In a solar toy's reducer, this gear takes the drive from the motor's pinion and passes it on, slower. Measure along its pin from the carrier's thrust face.

- The pin is fixed and 1.2 mm across. Its head begins at 3.6 mm. Allow 0.2 mm of float each way.
- Driver: 10 teeth, module 0.3, shift +0.4, at 7.5 mm centres, with teeth from 0.3 to 2.2 mm. Reduce its speed four times.
- Driven wheel: 42 teeth, module 0.3, shift -0.3, tip radius 6.57 mm, at 8.1 mm centres. It lies from 2.1 to 3.2 mm, floats 0.2 mm, and must turn 3.5 times slower than this gear. It slides in from the far end.
- Pressure angle is 20 degrees.
- A 2.0 mm axle passes parallel to the pin, 7.8 mm away.
- 1,900 rpm; 1.5 mN m at most, when a leg is forced.
- No dependable lubrication. 200,000 a year.

The two ratios call for 40 teeth and 12, moulded as one acetal piece so that no joint has to carry torque. Acetal runs on the steel pin without grease. The bore is 1.26 mm, 0.06 over the pin.

The length is tight. A thrust hub of 0.3 mm, a wheel of 1.1 and a pinion of 1.8 make 3.2 mm, which leaves the float of 0.2 mm at each end. The driven wheel overlaps this one sideways. The gap between them is 0.5 mm, and 0.1 remains when both float together.

The wheel is 12.48 mm across and clears the passing axle by about 0.6 mm. The pinion's end is chamfered for its mate to slide in. The gate sits in a notch in the hub's end, so its stub cannot rub on the thrust face.

CAD program (CadQuery, mm):

```python
"""First gear. Z = 0 is the thrust hub's end, 0.2 mm from the carrier's thrust face with the float shared evenly; Z points to the pin's head."""

from math import acos, cos, degrees, pi, radians, sin, tan
import cadquery as cq

LEAD_IN = 0.3
FINE_PIN = (1.2, 1.0)
PIN_PLAY = 0.06
PRESSURE_ANGLE = 20
BACKLASH = 0.15  # of a pair, in modules
FIRST_WHEEL = (0.3, 40, -0.4, 1.2, 1.25)
FIRST_PINION = (0.3, 12, 0.3, 1.0, 1.45)
FINE_FACE = 1.1
FIRST_PINION_L = 1.8
FIRST_HUB = (2.8, 0.3)
FINE_BORE = FINE_PIN[0] + PIN_PLAY
BORE_MOUTH, TOOTH_CHAMFER = 0.2, 0.25
GATE_WELL_W = 1.0
GATE_WELL_DEPTH = 0.3


def polar(r, angle):
    return r * cos(radians(angle)), r * sin(radians(angle))


def root_r(gear):
    module, teeth, shift, _, dedendum = gear
    return module * (teeth / 2 + shift - dedendum)


def tip_r(gear):
    module, teeth, shift, addendum, _ = gear
    return module * (teeth / 2 + shift + addendum)


def teeth_sketch(gear):
    """Involute teeth, the first on +X."""
    module, teeth, shift, *_ = gear
    alpha = radians(PRESSURE_ANGLE)
    base, root, tip = module * teeth / 2 * cos(alpha), root_r(gear), tip_r(gear)
    half = (pi / 2 + 2 * shift * tan(alpha) - BACKLASH / 2) / teeth + tan(alpha) - alpha
    blend = root + module / 4  # where the rounded root ends
    start = max(base, blend)
    radii = [start + (tip - start) * (k / 4) ** 1.5 for k in range(5)]
    flank = [(r, degrees(half - tan(acos(base / r)) + acos(base / r))) for r in radii]
    foot, top, step = flank[0][1], flank[-1][1], 360 / teeth
    outline = cq.Workplane("XY").moveTo(*polar(blend, -foot))
    for k in range(teeth):
        mid = k * step
        if blend < base:
            outline = outline.lineTo(*polar(base, mid - foot))
        outline = (
            outline.spline([polar(r, mid - angle) for r, angle in flank[1:]], includeCurrent=True)
            .threePointArc(polar(tip, mid), polar(tip, mid + top))
            .spline([polar(r, mid + angle) for r, angle in flank[-2::-1]], includeCurrent=True)
        )
        if blend < base:
            outline = outline.lineTo(*polar(blend, mid + foot))
        outline = outline.threePointArc(polar(root, mid + step / 2), polar(blend, mid + step - foot))
    return outline.close()


def hub_gate_well(hub):
    """A notch with ramps across one side of a thrust hub."""
    top = GATE_WELL_W / 2
    bottom = top + GATE_WELL_DEPTH
    return (
        cq.Workplane("YZ")
        .polyline([(-bottom, 0), (bottom, 0), (top, GATE_WELL_DEPTH), (-top, GATE_WELL_DEPTH)])
        .close()
        .extrude(hub[0])
    )


def chamfered_teeth(gear, length):
    """Teeth whose far end has a lead-in for a mate that slides into mesh."""
    end_r = tip_r(gear) - TOOTH_CHAMFER
    cone = cq.Workplane(obj=cq.Solid.makeCone(end_r + length, end_r, length))
    return teeth_sketch(gear).extrude(length).intersect(cone)


def gear_bore(d, length):
    """With a lead-in at each end."""
    return (
        cq.Workplane("XZ")
        .polyline([(0, 0), (d / 2 + BORE_MOUTH, 0), (d / 2, LEAD_IN), (d / 2, length - LEAD_IN), (d / 2 + BORE_MOUTH, length), (0, length)])
        .close()
        .revolve(360, (0, 0, 0), (0, 1, 0))
    )


bore = FINE_BORE
hub = FIRST_HUB
wheel = FIRST_WHEEL
face = FINE_FACE
pinion = FIRST_PINION
pinion_l = FIRST_PINION_L

result = (
    cq.Workplane("XY")
    .circle(hub[0] / 2)
    .extrude(hub[1])
    .union(teeth_sketch(wheel).extrude(face).translate((0, 0, hub[1])))
    .union(chamfered_teeth(pinion, pinion_l).translate((0, 0, hub[1] + face)))
    .cut(gear_bore(bore, hub[1] + face + pinion_l))
    .cut(hub_gate_well(hub))
)
```
